Lower half of a small robot's mitten hand. The datum is the arm's axis, where it meets the end of the upper arm; x runs outward, y backward.

The upper half meets this one in the horizontal plane through the axis. There its outline is 10 mm wide in x, from y −14.5 to +7, with corners of 4.3 mm. In its underside is a recess 0.9 mm deep that starts 1 mm inside the outline. The two are bonded together and to the arm. The arm ends in a square peg standing on its corner, 8 mm from corner to corner, and behind it, from x 2.5 to 3.7, a round head 8.1 mm across. Together the halves must grip the peg and be unable to slip off over the head.

People turn the arm by the mitten and may push its tip with 20 N, which makes 290 N mm at the peg. It should feel soft-edged. Each robot has two, the left one upside down; 60,000 a year.

A half shell with a visible seam needs a clean edge and a matching colour, so it is moulded in white ABS, parted at the seam and gated at the heel.

The walls are 2 mm thick. On the arm's side that puts the wall between the upper arm and the peg's head with 0.5 mm to spare at the seam, and the head cannot pass the opening. Half of the square peg lies in a V-shaped notch, 0.1 mm larger at the corners. The V draws straight out of the mould, and its flanks take the turning moment, helped by the bond.

A lip 0.8 mm high, and 0.9 mm thick at its foot, stands up along the seam, 0.05 mm back from the inner wall so that it can't overhang the core. At its foot it fits the upper half's recess with 0.05 mm at the sides, and it has 0.1 mm above, which aligns the halves and gives the adhesive more area. Round the peg the lip is left out. The shell is 7 mm deep, and its outer edges are rounded by 4.3 mm for the fingers. If its flat sides, at x 0 and 10 outside and at x 2 and 8 inside, were upright, they would run along the mould's draw for 2.7 mm below the seam, and the lip for its 0.8 mm, and they might scuff as they leave the mould. So they have 1° of draft, which is 0.05 mm over 2.7 mm, with the sizes at the seam kept. Outside, the adhesive fills the 0.05 mm that this opens toward the upper arm. Inside, the wall leans toward the peg's head, whose flank leans as much, so that the head's rim clears the wall's rounding by 0.07 mm.

CAD program (CadQuery, mm):

```python
"""Mitten cup."""

import cadquery as cq

DRAFT, SLOPE = 1, 0.0175  # degrees, and its tangent
FIT = 0.1
MITTEN_R, MITTEN_L, MITTEN_T, MITTEN_ROUND = 7, 7.5, 10, 4.3
ARM_WALL = 2
PEG_R = 4


def beside(x):
    """The plane square to the arm's axis at x, drawn in y and height; it looks toward +x."""
    return cq.Workplane("YZ", origin=(x, 0, 0))


def mitten_body(inset=0.0):
    """The mitten, or the room in it, true only below the seam: above it the sides go on spreading. Its origin lies on the arm's axis, in the face toward the shoulder."""
    reach = 2 * MITTEN_R
    low, high = inset + reach * SLOPE, inset - reach * SLOPE
    sides = (  # flat sides with draft, true to size at the seam
        cq.Workplane("XZ", origin=(0, reach, 0))
        .polyline([(low, -reach), (MITTEN_T - low, -reach), (MITTEN_T - high, reach), (high, reach)])
        .close()
        .extrude(3 * reach)
    )
    return (
        beside(-1)
        .center(-MITTEN_L / 2, 0)
        .slot2D(MITTEN_L + 2 * (MITTEN_R - inset), 2 * (MITTEN_R - inset))
        .extrude(MITTEN_T + 2)
        .intersect(sides)
        .faces("<X or >X")
        .edges()
        .fillet(MITTEN_ROUND - inset)
    )


def peg_notch():
    return beside(-1).polygon(4, 2 * (PEG_R + FIT)).extrude(ARM_WALL + 2)


def mitten_step(inset, height, taper):
    """The step that locates the halves on each other; it narrows upward by taper."""
    outline = (
        cq.Sketch()
        .rect(MITTEN_T - 2 * inset, MITTEN_L + 2 * (MITTEN_R - inset))
        .vertices()
        .fillet(MITTEN_ROUND - inset)
    )
    return (
        cq.Workplane("XY", origin=(MITTEN_T / 2, -MITTEN_L / 2, 0))
        .placeSketch(outline)
        .extrude(height, taper=taper)
    )


lip = (
    mitten_step(ARM_WALL / 2 + 0.05, 0.8, DRAFT)
    .cut(mitten_step(ARM_WALL - 0.05, 1, -DRAFT))  # a little wider than the room, so that the lip can't overhang the core
    .cut(  # the lip is left out round the peg
        cq.Workplane("XY").rect(2 * ARM_WALL + 3, 2 * PEG_R + 1).extrude(1, taper=-DRAFT)
    )
)
above = cq.Workplane("XY").box(
    8 * MITTEN_R, 8 * MITTEN_R, 2 * MITTEN_R, centered=(True, True, False)
)
cup = (
    mitten_body()
    .cut(above)
    .cut(mitten_body(ARM_WALL))
    .union(lip)
    .cut(peg_notch())
)

result = cup
```
